Please design the lower housing of a suction pool cleaner. Datum: x up its axis, z toward the back; the axis leans 45° and crosses the foot's upright axis 13 mm over the floor.

A loose wedge (nose radius 3 at x = 126.8, reach 83, 22°, 35.2 mm wide) rocks 15° inside and shuts two passages in turn, pressed on with 57 N. A cover of 41.4 × 59.6 mm seats at x = 42; its 3.5 mm side pins sit at x = 27, z = 18 and -4, and its +y edge has a notch at z = 7, 3.8 mm wide and 2.2 mm deep. The upper body, of polypropylene, joins for good at x = 157, 43.4 × 64.2 mm; its tongue, 39.8 × 60.6 mm at the end, reaches down to x = 154.

Above the floor: a stretched pad grips a rim of radius 61, 10.5 to 13 mm up, whose top slopes down to 12.2 mm at the edge; a free disc of soft TPU, bore radius 54, lies 14.5 to 17.3 mm up and must stay on. Ballast meets z = -44, x = 53 to 125, with a 4.2 mm tapping screw at x = 91 and a locating plug of 66 × 28.6 mm, centred on x = 88.5, that stands up to z = -33.5 and has a 9.8 mm hole at x = 91 to clear a screw boss.

Side inlets must pass a 10 mm ball. Chlorinated water; 20,000 a year.

The wedge needs a nose bearing, two seats and two stops. One V-shaped wall, 3 mm thick, does all of it. Its tip is a groove of 3.2 mm radius for the nose, and its sloping sides have a window each, 28 mm wide, whose frames are the seats. The V opens to 37 degrees, the wedge plus its swing.

I injection mould it in polypropylene, which stands pool water and can be welded to the upper body. One core from the foot forms the throat, chamber and windows; one from the top forms the ports behind them.

The foot ends in a flange for the pad, 2.5 mm thick at the neck and 1.7 mm at the edge, with a flat at the front that stops it turning. Above the neck the housing flares into two wings, whose corners reach over the disc's bore and keep it down. Each wing has a mouth at least 10.8 mm high. Four 4 mm holes take the cover's pins. The ballast mount is an open box with a screw boss, so no wall there gets thick.

CAD program (FreeCAD, mm):

```python
"""Hammer housing."""

import math

import FreeCAD as App
import Part
from FreeCAD import Vector

LEAN = 45                     # the body's axis against the floor
AXIS_Z = 13                   # where that axis crosses the disc's
DRAFT = 1.5
SIDES = (-1, 1)
FLANGE_R, FLANGE_Z, FLANGE_T = 61, 10.5, 2.5
FLANGE_FLAT = 58.5            # clocks the footpad
NECK_R, DECK_Z, CEILING_Z = 53, 19.2, 18.2
NECK_BACK, FOOT_MOUTH_R = 33.2, 50.8
WING_Z = 18.5                 # the wings' underside, which keeps the disc down
SEAM_X = 157                  # the housing's skirt ends here, and the gap to the main body closes to a line; the weld itself is at WELD_X
HOUSING = [(6, 45, 55, -33, 33, 0.85, 1), (12, 45, 52, -33, 33, 0.75, 1), (19, 45, 45, -32.8, 33, 0.55, 1),
           (27, 45, 36.5, -32.7, 33, 0.42, 1), (36, 45, 29, -32.7, 33, 0.4, 1), (48, 42, 24.2, -32.7, 33, 0.45, 1),
           (66, 33, 23.1, -32.6, 32.6, 0.33, 1), (90, 20, 22.7, -32.4, 31.6, 0.23, 0.38), (120, 4, 22, -32.6, 31.8, 0.2, 0.22),
           (140, 0, 21.8, -32.6, 31.8, 0.2, 0.22), (SEAM_X, 0, 21.7, -32.4, 31.8, 0.22, 0.25)]
SOCKET_DEPTH = 3
SKIRT_T = 1.2
MOUTH_Z, MOUTH_H, MOUTH_BACK, MOUTH_R = 21.2, 10.8, 29.8, (0.6, 2)
MOUTH_FRONT = (48.5, 52.5)    # the wing mouths reach further forward, to core out the corner
MOUTH_FLOOR_Y = 23.7
DUCT_Y, DUCT_TOP, HOOD_WALL = 23, 43, 2.2
GATEWAY_Z, GATEWAY_H = (-26, -6), 12.5                            # meters each wing, so that half of the water sweeps the floor
DUCT_LIMIT = [(-40, 44.5, -31.8, 30.4), (60, 42, -29.7, 28.3)]    # place, half width, belly, back
CREST = [(74, 29), (98, 35.5), (140, 37), (220, 38), (320, 38.3), (392, 39), (424, 36), (446, 30.5), (459, 25.5)]
CREST_T, CREST_ROOT = 3.4, 22
MOUNT_X, MOUNT_Y, MOUNT_Z, MOUNT_ROOT, MOUNT_WALL = (53, 125), 16.7, -44, -24, 2.1
SCREW_X = 91
SCREW_BOSS_D, SCREW_PILOT_D, SCREW_PILOT_DEPTH = 9, 3.3, 13
BORE_DRAFT = 0.52
THROAT_X, THROAT_Y, THROAT_Z, THROAT_R = 42, 20.9, 30, 5.5        # ends at the cover's ledge
KEY_Z, KEY_W, KEY_H, KEY_L = 7, 3, 2, 20                          # a rib in the throat lets the cover in one way round only
CHAMBER_Y, SEAT_FILLET = 18.6, 1                                  # half sizes in the housing are taken at the ledge
SEAT_T, WINDOW_Y, WINDOW_Z, WINDOW_R, GROOVE_LIP = 3, 14.1, 25.9, 6, 3    # the V-shaped wall of the seats, and its two windows
SEAT_X, RELIEF_GAP = 56, 1.6  # the hammer's tips overhang the seats below this, so that the inlet's pressure gets under them
PORT_X, PORT_Y, PORT_Z = 67, 17.2, 27.2                           # behind the seats
WEB_T = 2
HAMMER_R, NOSE_R, NOSE_PLAY, HAMMER_END_PLAY = 83, 3, 0.2, 1.8
HAMMER_X = THROAT_X + HAMMER_END_PLAY + HAMMER_R                  # centre of the nose
HAMMER_WEDGE, HAMMER_SWING = 22, 15
PIN_X = 27
PIN_Z = (18, -4)
PIN_HOLE_D = 4
BODY = App.Placement(Vector(0, 0, AXIS_Z), App.Rotation(Vector(0, 1, 0), -LEAN))
FLOOR = BODY.inverse()                                  # the floor, seen from the body
UPRIGHT = App.Placement(Vector(0, 0, 0), App.Rotation(Vector(1, 0, 0), 90))     # the XZ plane
SEAT_ANGLE = (HAMMER_WEDGE + HAMMER_SWING) / 2 - math.degrees(NOSE_PLAY / HAMMER_R)
WELD_X = SEAM_X - SOCKET_DEPTH


def slope(degrees):
    return math.tan(math.radians(degrees))


def bore(size, x):
    """A half size of the waterway at x, from its size at the cover's ledge."""
    return size - (x - THROAT_X) * slope(BORE_DRAFT)


def raised(place, height):
    return place * App.Placement(Vector(0, 0, height), App.Rotation())


def across(x, tilt=0):
    """The plane across the body at x; its own x is Y, its own y is Z."""
    return App.Placement(Vector(x, 0, 0), App.Rotation(Vector(0, 1, 0), -tilt) * App.Rotation(Vector(1, 1, 1), 120))


def mirrored(half):
    return [*half, *[(-u, v) for u, v in reversed(half) if u]]


def oval(plane, half, low, high, full_low, full_high, lean=DRAFT):
    """A section between an ellipse (fullness 0) and a rounded box (1), with draft away from its middle line."""
    mid, edges = (low + high) / 2, []
    for side, end, full, way in ((1, high, full_high, 1), (1, low, full_low, -1), (-1, low, full_low, 1), (-1, high, full_high, -1)):
        near, corner = 0.4 + 0.6 * full, 0.785 + 0.215 * full
        rise = end - mid
        drop = math.copysign(half * slope(lean), rise)
        poles = [(0, rise), (near, rise - near * drop), (corner, corner * (rise - drop)), (1, near * (rise - drop)), (1, 0)]
        curve = Part.BezierCurve()
        curve.setPoles([plane.multVec(Vector(side * u * half, mid + v, 0)) for u, v in poles[::way]])
        edges.append(curve.toShape())
    return Part.Wire(edges)


def evenly(rows, count):
    """Rows at even steps, on curves that pass through the given ones and never overshoot them."""
    steps = [abs(b[0] - a[0]) for a, b in zip(rows, rows[1:])]
    rates = [[(v - u) / h for u, v in zip(a, b)] for a, b, h in zip(rows, rows[1:], steps)]
    slopes = [rates[0], *([2 * p * q / (p + q) if p * q > 0 else 0 for p, q in zip(a, b)] for a, b in zip(rates, rates[1:])), rates[-1]]
    out = []
    for i in range(count):
        run, k = i * sum(steps) / (count - 1), 0
        while k < len(steps) - 1 and run > steps[k]:
            run, k = run - steps[k], k + 1
        t, h = run / steps[k], steps[k]
        out.append([(1 + 2 * t) * (1 - t) ** 2 * a + t * (1 - t) ** 2 * h * p + t * t * (3 - 2 * t) * b + t * t * (t - 1) * h * q
                    for a, b, p, q in zip(rows[k], rows[k + 1], slopes[k], slopes[k + 1])])
    return out


def lofted(sections, ruled=False):
    return Part.makeLoft(sections, True, ruled, False, 8)


def outline(points, plane):
    corners = [plane.multVec(Vector(u, v, 0)) for u, v in points]
    return Part.Face(Part.makePolygon(corners + corners[:1]))


def slab(points, plane, reach):
    """A prism that reaches equally far to both sides of its plane."""
    return outline(points, raised(plane, -reach)).extrude(plane.Rotation.multVec(Vector(0, 0, 2 * reach)))


def below(shape, point, normal):
    """What is left of a shape behind a plane, on the side away from its normal."""
    rest = Part.makeBox(400, 400, 320, Vector(-200, -200, 0))
    rest.Placement = App.Placement(point, App.Rotation(Vector(0, 0, 1), normal))
    return shape.cut(rest)


def upright(profile):
    """A ring about the floor's normal from (radius, height) points."""
    ring = outline(profile, UPRIGHT).revolve(Vector(0, 0, 0), Vector(0, 0, 1), 360)
    return ring.transformed(FLOOR.toMatrix())


def rounded(points, radii, plane, grow=0):
    """A convex wire with rounded corners, from counterclockwise points, grown outward."""
    points = [Vector(u, v, 0) for u, v in points]
    corners = []
    for before, point, after, radius in zip(points[-1:] + points[:-1], points, points[1:] + points[:1], radii):
        a = (after - point).normalize()
        b = (point - before).normalize()
        out = Vector(a.y + b.y, -a.x - b.x, 0) * (1 / (1 + a.dot(b)))
        tip = point + out * grow
        r = radius + grow if radius else 0
        reach = r * math.sqrt(max(out.Length ** 2 - 1, 0))
        corners.append((tip - b * reach, tip - out * (r - r / out.Length), tip + a * reach, r))
    edges = []
    for (start, middle, end, r), following in zip(corners, corners[1:] + corners[:1]):
        if r:
            edges.append(Part.Arc(start, middle, end).toShape())
        edges.append(Part.LineSegment(end, following[0]).toShape())
    wire = Part.Wire(edges)
    wire.Placement = plane
    return wire


def tapered(points, radii, plane, depth, taper):
    """A prism that narrows by the taper on its way from the plane."""
    end = rounded(points, radii, raised(plane, depth), -abs(depth) * slope(taper))
    return lofted([rounded(points, radii, plane), end], ruled=True)


def rounded_section(x, half_y, half_z, corner):
    return rounded([(-half_y, -half_z), (half_y, -half_z), (half_y, half_z), (-half_y, half_z)], [corner] * 4, across(x))


def throat_section(x, half_y, half_z, corner=THROAT_R):
    return rounded_section(x, bore(half_y, x), bore(half_z, x), bore(corner, x))


def port_section(x, wall=0):
    """Both ports together; they widen upward."""
    grow = wall + (x - THROAT_X) * slope(BORE_DRAFT)
    return rounded_section(x, PORT_Y + grow, PORT_Z + grow, PORT_Y + grow - 0.3)


def seam_section(x, inset):
    _, _, half, low, high, *full = HOUSING[-1]
    return oval(across(x), half - inset, low + inset, high - inset, *full)


def wedge_section(nose_r, half_angle, length):
    """A wedge with a round nose at the origin, opening toward -X, in the XZ plane."""
    a = math.radians(half_angle)
    touch = (nose_r * math.sin(a), nose_r * math.cos(a))
    end = (-length, touch[1] + (length + touch[0]) * math.tan(a))
    points = [Vector(x, 0, z) for x, z in (touch, end, (end[0], -end[1]), (touch[0], -touch[1]))]
    nose = Part.Arc(points[-1], Vector(nose_r, 0, 0), points[0]).toShape()
    return Part.Face(Part.Wire([*Part.makePolygon(points).Edges, nose]))


def housing_sections(wall=0):
    """Its sections from the foot upward; a wall takes more of the width where the wings flare."""
    rows, sections = evenly(HOUSING, 26), []
    for (x, tilt, half, low, high, *full), above in zip(rows, rows[1:] + rows[-1:]):
        stretch, flare = math.hypot(1, slope(tilt)), math.hypot(1, (half - above[2]) / 5)
        sections.append(oval(across(x, tilt), half - wall * flare, (low + wall) * stretch, (high - wall) * stretch, *full))
    return sections


def housing():
    """The hammer housing, flaring into the two wings."""
    underside = mirrored([(0, 0), (70, 0), (70, WING_Z + 0.3), (0, WING_Z - 0.5)])
    return lofted(housing_sections()).cut(slab(underside, FLOOR * across(0), 80))


def crest():
    """The fin along the back, below the seam."""
    spline = Part.BSplineCurve()
    spline.interpolate([Vector(x, -CREST_T / 2, z) for x, z in CREST])
    root = [CREST[-1], (CREST[-1][0], CREST_ROOT), (CREST[0][0], CREST_ROOT), CREST[0]]
    sides = Part.makePolygon([Vector(x, -CREST_T / 2, z) for x, z in root])
    fin = Part.Face(Part.Wire([spline.toShape(), *sides.Edges])).extrude(Vector(0, CREST_T, 0))
    fin = fin.makeFillet(CREST_T / 2 - 0.4, [e for e in fin.Edges if isinstance(e.Curve, Part.BSplineCurve)])
    return below(fin, Vector(SEAM_X, 0, 0), Vector(1, 0, 0))


def mount_room():
    """The hollow of the ballast mount, open downward."""
    low, high, half = MOUNT_X[0] + MOUNT_WALL, MOUNT_X[1] - MOUNT_WALL, MOUNT_Y - MOUNT_WALL
    floor = App.Placement(Vector(0, 0, MOUNT_Z), App.Rotation())
    return tapered([(low, -half), (high, -half), (high, half), (low, half)], [1.5] * 4, floor, MOUNT_ROOT - MOUNT_Z, 1)


def belly_relief():
    """Inside the mount the belly keeps an even wall round the port and the seat.."""
    room = below(mount_room(), Vector(SEAT_X + SEAT_T, 0, 0), Vector(-1, 0, slope(1)))
    room = room.cut(lofted([port_section(x, SEAT_T + 0.7) for x in (SEAT_X, SEAM_X)], ruled=True))
    return room.cut(seat_wedge(SEAT_T + 0.3, MOUNT_Y))


def mount():
    end_draft = MOUNT_Y * slope(DRAFT)
    half = [(MOUNT_X[0], 0), (MOUNT_X[0] + end_draft, MOUNT_Y), (MOUNT_X[1] - end_draft, MOUNT_Y), (MOUNT_X[1], 0)]
    base = outline([*half, *[(x, -y) for x, y in half[2:0:-1]]], App.Placement(Vector(0, 0, MOUNT_Z), App.Rotation()))
    return base.extrude(Vector(0, 0, MOUNT_ROOT - MOUNT_Z + 4)).cut(mount_room())


def screw_pilot():
    return Part.makeCylinder(SCREW_PILOT_D / 2, SCREW_PILOT_DEPTH + 1, Vector(SCREW_X, 0, MOUNT_Z - 1))


def foot_ring():
    top = FLANGE_Z + FLANGE_T
    ring = upright([(0, FLANGE_Z), (FLANGE_R, FLANGE_Z), (FLANGE_R, top - 0.8), (NECK_R, top), (NECK_R, DECK_Z - 0.2), (0, DECK_Z + 0.6)])
    for side in SIDES:
        ring = below(ring, FLOOR.multVec(Vector(FLANGE_FLAT, 0, 0)), FLOOR.Rotation.multVec(Vector(1, side * slope(DRAFT), 0)))
    back = lambda z: z - AXIS_Z - NECK_BACK * math.sqrt(2)
    # behind, the housing's back runs down to the flange
    behind = [(back(top + 0.05), top + 0.05), (back(DECK_Z + 6), DECK_Z + 6), (-70, DECK_Z + 6), (-70, top + 0.05)]
    for side in SIDES:
        ring = ring.cut(tapered(behind, [0] * 4, FLOOR * UPRIGHT, side * FLANGE_R, -0.6))
    return ring


def housing_skin():
    """The hammer housing as its two mould halves form it, before the cores."""
    skin = housing().fuse(crest()).fuse(mount())
    skin = skin.cut(belly_relief())
    boss = Part.makeCone(SCREW_BOSS_D / 2, SCREW_BOSS_D / 2 + 0.4, MOUNT_ROOT - MOUNT_Z + 1, Vector(SCREW_X, 0, MOUNT_Z))
    return skin.fuse(boss).fuse(foot_ring())


def wing_duct(side):
    """The way from a wing mouth down round the throat's side wall."""
    sections = housing_sections(HOOD_WALL)[:8]
    duct = lofted(sections).fuse(Part.Face(sections[0]).extrude(Vector(-8, 0, 0)))
    duct = duct.common(lofted([oval(across(x), *sizes, 0.2, 0.42, 0) for x, *sizes in DUCT_LIMIT], ruled=True))
    limit = [(DUCT_Y, FLANGE_Z - 1.5), (FLANGE_R, FLANGE_Z - 1.5), (FLANGE_R, DUCT_TOP), (DUCT_Y + 0.45, DUCT_TOP)]
    return duct.common(slab([(side * y, z) for y, z in limit], FLOOR * across(0), 100))


def foot_mouth():
    """The hollow under the deck; the throat's side walls run down through it to the footpad."""
    neck = FLANGE_Z + FLANGE_T
    rings = [Part.Wire([Part.makeCircle(FOOT_MOUTH_R - 0.2 - rise * slope(2 * DRAFT), Vector(rise, 0, neck + rise))]) for rise in (-1, 8)]
    mouth = upright([(0, neck), (FOOT_MOUTH_R, neck), (FOOT_MOUTH_R - 0.2, CEILING_Z - 2.4), (FOOT_MOUTH_R - 3.2, CEILING_Z), (0, CEILING_Z)])
    mouth = mouth.common(lofted(rings, ruled=True).transformed(FLOOR.toMatrix()))           # behind, it leans with the core's pull
    mouth = mouth.fuse(upright([(0, FLANGE_Z - 1), (FOOT_MOUTH_R + (FLANGE_T + 1) * slope(LEAN + DRAFT), FLANGE_Z - 1), (FOOT_MOUTH_R, neck), (0, neck)]))
    mouth = below(mouth, Vector(0, 0, THROAT_Z), Vector(slope(1), 0, 1))
    sill = [(THROAT_Y, FLANGE_Z), (DUCT_Y - 0.1, FLANGE_Z), (DUCT_Y + 0.2, CEILING_Z + 1), (THROAT_Y - 0.3, CEILING_Z + 1)]
    for side in SIDES:
        mouth = mouth.cut(slab([(side * y, z) for y, z in sill], FLOOR * across(0), FLANGE_R))
    return mouth


def gateways():
    """A notch at the front of each side wall of the throat, from the wing's duct."""
    low, high = GATEWAY_Z
    notch = slab([(-30, low - 0.6), (40, low + 0.6), (40, high - 0.6), (-30, high + 0.6)], UPRIGHT, DUCT_Y + 1.5)
    return below(notch, FLOOR.multVec(Vector(0, 0, FLANGE_Z + GATEWAY_H)), FLOOR.Rotation.multVec(Vector(0, 0, 1)))


def seat_wedge(grow, half_width):
    """The wedge between the hammer's two seats, grown by a wall."""
    section = wedge_section(NOSE_R + NOSE_PLAY + grow, SEAT_ANGLE, HAMMER_X - THROAT_X + 1)
    section.translate(Vector(HAMMER_X, -half_width, 0))
    return section.extrude(Vector(0, 2 * half_width, 0))


def chamber():
    """The hammer's room: its sloping walls are the seats, and its tip is the groove that bears the nose."""
    room = seat_wedge(0, CHAMBER_Y + 1)
    room = room.common(lofted([throat_section(x, CHAMBER_Y, THROAT_Z - 0.1) for x in (THROAT_X - 2, HAMMER_X + 5)], ruled=True))
    edges = [e for e in room.Edges if e.CenterOfMass.x > THROAT_X + 5 and abs(e.CenterOfMass.y) > CHAMBER_Y - THROAT_R
             and abs(abs(e.CenterOfMass.z) - seat_z(e.CenterOfMass.x)) < 1.5]
    room = room.makeFillet(SEAT_FILLET, edges)
    relief = [(THROAT_X - 3, THROAT_Z - 0.05), (SEAT_X - 6, THROAT_Z - 0.05), (SEAT_X, seat_z(SEAT_X) + RELIEF_GAP)]
    return room.fuse(lofted([throat_section(x, CHAMBER_Y + 0.1, half_z) for x, half_z in relief], ruled=True))


def seat_z(x):
    return (NOSE_R + NOSE_PLAY) / math.cos(math.radians(SEAT_ANGLE)) + (HAMMER_X - x) * slope(SEAT_ANGLE)


def seat_wall():
    """The V-shaped wall stops under its windows' roofs, so that each roof ends in a square step."""
    wall = seat_wedge(SEAT_T, CHAMBER_Y + 1)
    for way in SIDES:
        wall = below(wall, Vector(0, 0, way * (bore(WINDOW_Z, PORT_X) - 0.3)), Vector(0, 0, way))
    return wall


def seat_windows():
    windows = lofted([throat_section(x, WINDOW_Y, WINDOW_Z, WINDOW_R) for x in (THROAT_X + 5, HAMMER_X - GROOVE_LIP)], ruled=True)
    return windows.common(seat_wedge(SEAT_T + 0.2, CHAMBER_Y))


def cover_key():
    """The rib on one side wall of the throat; it ends in the ledge."""
    def section(x, shrink):
        half, crest = KEY_W / 2 - shrink, THROAT_Y - KEY_H + shrink
        return rounded([(crest, KEY_Z - half), (THROAT_Y + 1, KEY_Z - half), (THROAT_Y + 1, KEY_Z + half), (crest, KEY_Z + half)], [0] * 4, across(x))

    return lofted([section(THROAT_X - KEY_L, KEY_L * slope(1.5 if DRAFT is None else 1)), section(THROAT_X + 1, 0)], ruled=True)


def lower_waterway():
    """All that the housing's foot core forms: foot mouth, wing ducts, throat, chamber and the seats' windows."""
    water = lofted([throat_section(x, THROAT_Y, THROAT_Z) for x in (-40, THROAT_X)], ruled=True)
    water = water.fuse(chamber()).fuse(seat_windows())
    for side in SIDES:
        water = water.fuse(wing_duct(side))
    water = water.fuse(foot_mouth()).fuse(gateways())
    return water.cut(cover_key())


def ports():
    """All that the housing's top core forms: the two ports behind the seats, and the socket for the main body."""
    web = [(HAMMER_X + 2, NOSE_R + SEAT_T - 0.3), (HAMMER_X + 11, WEB_T / 2 + 0.5), (SEAM_X, WEB_T / 2)]
    core = lofted([port_section(PORT_X + i * (SEAM_X - PORT_X) / 7) for i in range(8)], ruled=True)
    core = core.cut(seat_wall())
    core = core.cut(slab([*[(x, -z) for x, z in web], *web[::-1]], UPRIGHT, CHAMBER_Y + 1))
    return core.fuse(lofted([seam_section(WELD_X, SKIRT_T + 0.1), seam_section(SEAM_X + 1, SKIRT_T - 0.05)], ruled=True))


def wing_mouth(side, reach=60):
    """A side intake, and the two holes for the cover's pins."""
    back = lambda z: z - AXIS_Z - MOUTH_BACK * math.sqrt(2)
    top = MOUTH_Z + MOUTH_H
    wall = FLOOR * App.Placement(Vector(0, side * MOUTH_FLOOR_Y, 0), UPRIGHT.Rotation)
    points = [(back(MOUTH_Z), MOUTH_Z), (MOUTH_FRONT[0], MOUTH_Z), (MOUTH_FRONT[1], top), (back(top), top)]
    mouth = tapered(points, [MOUTH_R[0], MOUTH_R[1], MOUTH_R[1], MOUTH_R[1]], wall, -side * (reach - MOUTH_FLOOR_Y), -1)
    for z in PIN_Z:
        mouth = mouth.fuse(Part.makeCylinder(PIN_HOLE_D / 2, reach - CHAMBER_Y, Vector(PIN_X, side * CHAMBER_Y, z), Vector(0, side, 0)))
    return mouth


def make_hammer_housing():
    part = housing_skin().cut(lower_waterway())
    part = part.cut(ports())
    for side in SIDES:
        part = part.cut(wing_mouth(side))
    return part.cut(screw_pilot()).removeSplitter()


result = make_hammer_housing()
Part.show(result)
```
